Under the hinged lid of a delivery robot, something must close an insulated food tub and press on its seal. Take the centre of the tub's rim as datum, x forward and z up. The tub is 268 mm along x and 372 mm across outside, with 38 mm corner radii and 12 mm walls. Both short sides, which run along x, are cut down to a sill at z −22, from x −110 to 96, with flanks that reach the rim at x −119 and 105. A 6 mm thick soft seal follows this stepped rim and should be squeezed by a third. Two ribs under the lid end at z 14, and the lid turns about a cross axis at x −178, z 18. Food should stay warm, and the part is wiped clean. Yearly need: 60.

It has to insulate, weigh little on the lid and follow a stepped rim, so I mould it in stiff foam and glue it to the lid.

A 10 mm slab fills the height between z 4 and 14. From each short side a tongue 11 to 13 mm thick hangs down to z −18, filling the cut-down wall of the tub. That leaves 4 mm over rim and sill, so the 6 mm seal loses a third of its thickness. On the flanks the tongue is set in by 4.3 mm lengthwise, which keeps the same 4 mm gap square to the slope.

The tongue's ends lean 9 mm in 22. As the lid opens, the front end swings slightly forward, and this slope lets it lift clear.

The outside widens by about 2.2 mm from bottom to top and the hollow narrows by 1.7 mm, so the foam leaves its mould. The top is flat, so the mould needs only a flat cover there.

The model, in FreeCAD:

```python
"""Lid liner. Foam under the lid: it shuts the bin, and squeezes its seal by a third.

x and y start at the centre of the bin, the food tub; its rim lies at z = 611 here, not at 0.
"""

import math

import FreeCAD as App
import Part
from FreeCAD import Vector

DECK_Z = 643
BIN_L = 268
BIN_W = 372
BIN_TOP = 611
BIN_SILL = 589
BIN_WALL = 12
SEAL_GAP = 4
LINER_TOP = 625


def oblong(width, height, radius, z):
    """A rounded rectangle."""
    x, y = width / 2, height / 2
    a, b = x - radius, y - radius
    d = radius * math.sqrt(0.5)
    return Part.Wire([
        Part.LineSegment(Vector(-a, -y, z), Vector(a, -y, z)).toShape(),
        Part.Arc(Vector(a, -y, z), Vector(a + d, -b - d, z), Vector(x, -b, z)).toShape(),
        Part.LineSegment(Vector(x, -b, z), Vector(x, b, z)).toShape(),
        Part.Arc(Vector(x, b, z), Vector(a + d, b + d, z), Vector(a, y, z)).toShape(),
        Part.LineSegment(Vector(a, y, z), Vector(-a, y, z)).toShape(),
        Part.Arc(Vector(-a, y, z), Vector(-a - d, b + d, z), Vector(-x, b, z)).toShape(),
        Part.LineSegment(Vector(-x, b, z), Vector(-x, -b, z)).toShape(),
        Part.Arc(Vector(-x, -b, z), Vector(-a - d, -b - d, z), Vector(-a, -y, z)).toShape(),
    ])


def taper(first, second):
    return Part.makeLoft([first, second], True, True)


def above_rim(gap):
    """All that lies more than gap above the bin's stepped rim."""
    run, top, sill = gap * 2 / 3, BIN_TOP + gap, BIN_SILL + gap
    steps = [(-150, top), (run - 119, top), (run - 110, sill), (96 - run, sill), (105 - run, top), (150, top), (150, DECK_Z), (-150, DECK_Z)]
    profile = Part.makePolygon([Vector(x, 200, z) for x, z in steps + steps[:1]])
    block = Part.Face(profile).extrude(Vector(0, -400, 0))
    sill_edges = [e for e in block.Edges
                  if abs(e.CenterOfMass.z - sill) < 0.001 and abs(e.CenterOfMass.y) < 0.001]
    return block.makeFillet(8 - gap, sill_edges)


room = (BIN_L - 2 * BIN_WALL, BIN_W - 2 * BIN_WALL)
liner = taper(oblong(BIN_L - 2.5, BIN_W - 2.5, 37, BIN_SILL), oblong(BIN_L, BIN_W, 38, LINER_TOP))
liner = liner.cut(taper(oblong(*room, 26, BIN_SILL), oblong(room[0] - 2, room[1] - 2, 25, BIN_TOP + SEAL_GAP)))
liner = liner.common(above_rim(SEAL_GAP))

result = liner.removeSplitter()
Part.show(result)
```
